We need a housing for the axle bearings of a drive wheel, one at each end, 40 pieces a year.

It mounts on the outer face of a 12.7 mm steel wall, which is your datum. The wall has a 94 mm bore and four M8 threads on a 114 mm circle, at 45 degrees. The bearing is 80 mm across and 28 mm wide and starts 27.7 mm inward of the datum. Its outer ring needs 0.25 mm of axial float, because the welded walls scatter.

At one end of the axle, gears run in grease outside the wall. There a 62 x 8 mm shaft seal must sit on a 48 mm sleeve, and a gear begins 12.3 mm outward of the datum. Stay within 75 mm of the axis.

Worst loads are 9 kN radial and 5.4 kN axial, pushing outward.

Bearing, wall and seal all share one axis, so this is a turned part, and the bearing seat and spigot must come from one chucking. I use C45.

The spigot fits the 94 mm bore and reaches 27.7 mm inward, round the full width of the bearing. That leaves a 7 mm wall round the 80 mm seat. The seat's floor lies 0.55 mm outward of the datum, which gives the ring its 0.25 mm of float. Outward thrust lands on this floor and passes to the screws, 5.4 kN / 4 = 1.35 kN each.

The flange is 138 mm across and 10 mm thick, so the gear passes 2.3 mm away. Raised screw heads would hit it, so the four M8 holes are countersunk.

The seal's seat is cut 8 mm deep into the flange, and a 58 mm opening behind it leaves a small ledge that stops the seal. The other end doesn't need the seal, but cutting the seat in both keeps one part number.

CAD program (build123d, mm):

```python
"""Bearing housing. z = 0 lies on the wall's outer face. The one at the gears' end takes the shaft seal, and is bedded in flange sealant with its screws."""

import math
from build123d import *

Z = Vector(0, 0, 1)


def polar(radius, angle):
    return radius * math.cos(math.radians(angle)), radius * math.sin(math.radians(angle))


def ring(circle, count, z, start=0):
    return [Vector(*polar(circle / 2, start + k * 360 / count), z) for k in range(count)]


T13 = 12.7
CLEAR = {3: 3.4, 4: 4.5, 5: 5.5, 6: 6.6, 8: 9, 10: 11, 12: 13.5}
SUNK_HEAD = 2.24  # times the thread
LEAD_IN = 0.8
SLIP = 0.03
BEARING_D = 80
BEARING_W = 28
BEARING_X = 60
FORK_X = 75
FORK_OUT = FORK_X + T13
HOUSING_D, HOUSING_FLANGE, HOUSING_T, HOUSING_CIRCLE = 94, 138, 10, 114
SEAL_D = 62
SEAL_W = 8
BEARING_FLOAT = 0.25  # in each housing, for the scatter of the welded walls


def facing(points, way):
    """A place at each point, with its z along way."""
    return [Plane(origin=p, z_dir=way).location for p in points]


def sunk_holes(points, way, screw, depth=None):
    with Locations(*facing(points, way)):
        CounterSinkHole(CLEAR[screw] / 2, SUNK_HEAD * screw / 2, depth, 90)


def turn(outline):
    """Revolves an outline of (diameter, z) about the z axis."""
    with BuildSketch(Plane.XZ) as half:
        Polygon(*[(d / 2, z) for d, z in outline], align=None)
    revolve(half.sketch, Axis.Z)


spigot, nose = HOUSING_D - SLIP, BEARING_X - FORK_OUT
floor, seat = nose + BEARING_W + BEARING_FLOAT, HOUSING_T - SEAL_W
with BuildPart() as housing:
    turn([
        (SEAL_D + 0.8, HOUSING_T), (HOUSING_FLANGE - 1, HOUSING_T), (HOUSING_FLANGE, HOUSING_T - 0.5), (HOUSING_FLANGE, 0), (spigot, 0), (spigot, nose + 1), (spigot - 2, nose),
        (BEARING_D + 1.6, nose), (BEARING_D, nose + LEAD_IN), (BEARING_D, floor), (SEAL_D - 4, floor), (SEAL_D - 4, seat), (SEAL_D, seat), (SEAL_D, HOUSING_T - 1),
    ])
    sunk_holes(ring(HOUSING_CIRCLE, 4, HOUSING_T, 45), Z, 8)

result = housing.part
```
